If an underwater vehicle leaks or loses power, it lets go of a weight and rises. This is that weight.
- Hangs from a permanent magnet 25 mm across, which holds 80 N and is freed by a coil.
- Slides down out of a plain sleeve, 46 mm bore, with the vehicle tilted by up to 60°.
- Must not stand out of the curved skin, which lies 50 mm under the magnet's face on the sleeve's axis, 45.6 mm at 19 mm aft of it, and 44.9 mm at 22 mm aft.
- Weighs at least 0.4 kg in sea water.
- Stays on through a snatch of four times gravity.
- Lost now and then, so it should be cheap; some spares beyond 20 a year.

The magnet must hold the weight directly, which rules out lead and the usual marine stainless steels. 430 is magnetic and rusts far less than plain steel. It will pit readily in the sea, and soonest under the magnet, which is acceptable in a piece meant to be lost, if it is released and rinsed after each dive and changed once its top face is pitted.

A plain cylinder turned from bar is the cheapest shape, and has nothing to catch in the sleeve. At 44 mm across it has 1 mm of play all round. At 45 mm long it weighs 0.52 kg, or 0.45 kg in sea water. Four times gravity pulls with about 20 N, a quarter of the magnet's hold.

The lower edge has a 3 mm chamfer: without it the aft side would stand just proud, since the skin there is only 44.9 mm down. The upper edge has 1.5 mm, which leads the weight into the sleeve. The top is faced flat for the magnet.

The model, in CadQuery:

```python
"""Drop weight. y points down from its top face, which the magnet holds."""

import cadquery as cq

WEIGHT_R = 22
WEIGHT_H = 45

result = (
    cq.Workplane("XZ")
    .circle(WEIGHT_R)
    .extrude(-WEIGHT_H)
    .faces("<Y")
    .chamfer(1.5)
    .faces(">Y")
    .chamfer(3)
)
```
